This intermediate shaft of a capstan gearbox offers two speeds to a sliding gear unit 45 mm away. With z from the drum's lower edge, it turns in two 6202 bearings (15 x 35 x 11) starting at 7 and 109. A driving wheel with a 17 mm bore sits from 96.5 to 107.5 on a 5 x 5 x 10 key centred at 102.3. In slow, a 46-tooth wheel (module 1.5, shift -0.3, 71.1 mm over the tips) lies from 48 to 61.5; in fast the unit has moved 22 mm, and its unshifted 37-tooth wheel lies from 89 to 96.5. The ratios are 3.29 and 1.61. The gears engage at standstill. Torque is 46 N m at stall, in grease; 2,000 a year.

The ratios and the 45 mm distance give 14 teeth for slow, shifted +0.3, and 23 for fast. The small pinion's root is 18.2 mm across, which leaves no room for a bore, so both pinions are cut on the shaft.

Between them the neck is 17.5 mm. That is below the root, so the hob runs out freely. It also lets the big wheel pass in the fast position: 45 - 35.55 - 8.75 leaves 0.7 mm.

The facing ends of the pinions, at 61.5 and 89, are where the sliding wheels enter. They are chamfered and ground to a roof. The fast pinion's rear face is the shoulder for the driving wheel, whose seat is 17.03 mm for a press fit with a 3 mm deep keyway.

It is turned and hobbed from 16MnCr5, case hardened, and ground on the seats.

The part in FreeCAD (millimetres):

```python
"""Layshaft."""

from math import acos, atan2, cos, degrees, radians, sin, tan

import FreeCAD as App
import Part
from FreeCAD import Vector


def polar(r, angle):
    return r * cos(radians(angle)), r * sin(radians(angle))


def heading(a, b):
    return degrees(atan2(b[1] - a[1], b[0] - a[0]))


PRESS = 0.03
JOURNAL = 0.01
SLOW_PINION = (1.5, 14, 0.3)
FAST_PINION = (1.5, 23, 0)
BACKLASH = 0.08  # off each gear's teeth
ROOF, ROOF_W = 40, 2  # slope and width of the two facets that point a tooth which slides into mesh
OUT = (0, 0)
B202 = (15, 35, 11)  # ISO 15 bearings, ball or roller
J15 = B202[0] + JOURNAL
FIRST_KEY = (5, 5, 10, 3, 17, 102.3)
FRONT_SEAT = 7
REAR_SEAT = 109
SLOW_Z = 48
SLOW_FACE = 13.5
FAST_FACE = 7.5
GROOVE = 5.5
NEUTRAL = 1
TRAVEL, CLUSTER_END = SLOW_FACE + FAST_FACE + NEUTRAL, SLOW_Z + SLOW_FACE + GROOVE + FAST_FACE
FAST_END = CLUSTER_END + TRAVEL
FAST_Z = FAST_END - FAST_FACE
SHAFT_BACK = REAR_SEAT + B202[2]
BLADE_Z = SLOW_Z + SLOW_FACE
SEAM = 39  # angle of the turned faces' seam, in a tooth gap of both pinions


def turned(*outline):
    """A body of revolution about z through corners (r, z)."""
    corners = [Vector(r, 0, z) for r, z in outline]
    profile = Part.Face(Part.makePolygon(corners + corners[:1]))
    profile = profile.rotated(Vector(0, 0, 0), Vector(0, 0, 1), SEAM)
    return profile.revolve(Vector(0, 0, 0), Vector(0, 0, 1), 360)


def stepped(start, *steps, lead=0.5):
    """Corners (r, z) of a shaft of steps (diameter, to z), its ends chamfered by lead; a step may add its own chamfers, front and back."""
    outline = [(0, start)]
    for k, (d, end, *own) in enumerate(steps):
        front, back = own or (lead * (k == 0), lead * (k == len(steps) - 1))
        outline += dict.fromkeys([(d / 2 - front, start), (d / 2, start + front), (d / 2, end - back), (d / 2 - back, end)])
        start = end
    return [*outline, (0, start)]


def tip_d(gear):
    return gear[0] * (gear[1] + 2 + 2 * gear[2])


def addendum(gear):
    return gear[0] * (1 + gear[2])


def root_r(gear):
    return tip_d(gear) / 2 - 2.25 * gear[0]


def ring(tool, count, first=0):
    """Copies of a tool, evenly spaced about z from the angle first."""
    return Part.makeCompound([tool.rotated(Vector(0, 0, 0), Vector(0, 0, 1), first + k * 360 / count) for k in range(count)])


def tooth_points(gear, face, way):
    """What is ground off the teeth's ends at z = face, which looks along way, so that each ends in a roof and finds its gap."""
    rise = ROOF_W * tan(radians(ROOF))
    outline = [(-ROOF_W, -rise), (0, 0), (ROOF_W, -rise), (ROOF_W, 1), (-ROOF_W, 1)]
    corners = [Vector(root_r(gear) + 0.1, way * y, face + way * z) for y, z in outline]
    facets = Part.Face(Part.makePolygon(corners + corners[:1])).extrude(Vector(2.25 * gear[0], 0, 0))
    return ring(facets, gear[1])


def tangent_arc(edge, end):
    """An arc that carries on smoothly from the end of an edge."""
    start = edge.valueAt(edge.LastParameter)
    chord = end - start
    along = edge.tangentAt(edge.LastParameter) + chord * (1 / chord.Length)
    middle = start + along * (chord.Length / along.dot(along))
    return Part.Arc(start, middle, end).toShape()


def tooth_gaps(gear, start, end):
    """What the hob cuts from a blank: 20 degree involute gaps, with a tooth on +x."""
    m, teeth, shift = gear
    base, root, tip = m * teeth / 2 * cos(radians(20)), root_r(gear), tip_d(gear) / 2 + 0.1
    involute = lambda a: degrees(tan(a) - a)
    half = 90 / teeth - degrees((2 * shift * m * tan(radians(20)) - BACKLASH) / (m * teeth)) - involute(radians(20))
    low = max(base, root + 0.4 * m)
    flank = [Vector(*polar(r, half + involute(acos(base / r))), start) for r in (low, (low + tip) / 2, tip)]
    foot = Vector(*polar(root, heading(OUT, flank[0]) - degrees(0.3 * m / root)), start)
    outer, inner = Vector(tip + 1, 0, start), Vector(foot.x, 0, start)
    side = Part.Arc(flank[2], flank[1], flank[0]).toShape()
    outline = Part.Wire([
        Part.makeLine(outer, flank[2]),
        side,
        tangent_arc(side, foot),
        Part.makeLine(foot, inner),
        Part.makeLine(inner, outer),
    ])
    gap = Part.Face(outline).extrude(Vector(0, 0, end - start))
    gap = gap.fuse(gap.mirror(Vector(0, 0, 0), Vector(0, 1, 0))).removeSplitter()
    return ring(gap, teeth, 180 / teeth)


def key_seat(key):
    """The middle of the floor of a key's seat, on the +x side of its shaft."""
    return Vector(key[4] / 2 - key[3], 0, key[5])


def shaft_keyway(key):
    seat, r = key_seat(key), key[0] / 2
    reach = key[2] / 2
    a, b = seat + Vector(0, -r, r - reach), seat + Vector(0, -r, reach - r)
    c, d = seat + Vector(0, r, reach - r), seat + Vector(0, r, r - reach)
    outline = Part.Wire([
        Part.makeLine(a, b),
        Part.Arc(b, seat + Vector(0, 0, reach), c).toShape(),
        Part.makeLine(c, d),
        Part.Arc(d, seat - Vector(0, 0, reach), a).toShape(),
    ])
    return Part.Face(outline).extrude(Vector(key[1], 0, 0))


LAY_NECK = 17.5
LAYSHAFT = stepped(FRONT_SEAT, (J15, FRONT_SEAT + B202[2]), (LAY_NECK, SLOW_Z), (tip_d(SLOW_PINION), BLADE_Z, 0, addendum(SLOW_PINION)), (LAY_NECK, FAST_Z),
                   (tip_d(FAST_PINION), FAST_END, addendum(FAST_PINION), 0), (FIRST_KEY[4] + PRESS, REAR_SEAT), (J15, SHAFT_BACK))

result = (
    turned(*LAYSHAFT)
    .cut(tooth_gaps(SLOW_PINION, SLOW_Z, BLADE_Z))
    .cut(tooth_gaps(FAST_PINION, FAST_Z, FAST_END))
    .cut(tooth_points(SLOW_PINION, BLADE_Z, 1))
    .cut(tooth_points(FAST_PINION, FAST_Z, -1))
    .cut(shaft_keyway(FIRST_KEY))
)
Part.show(result)
```
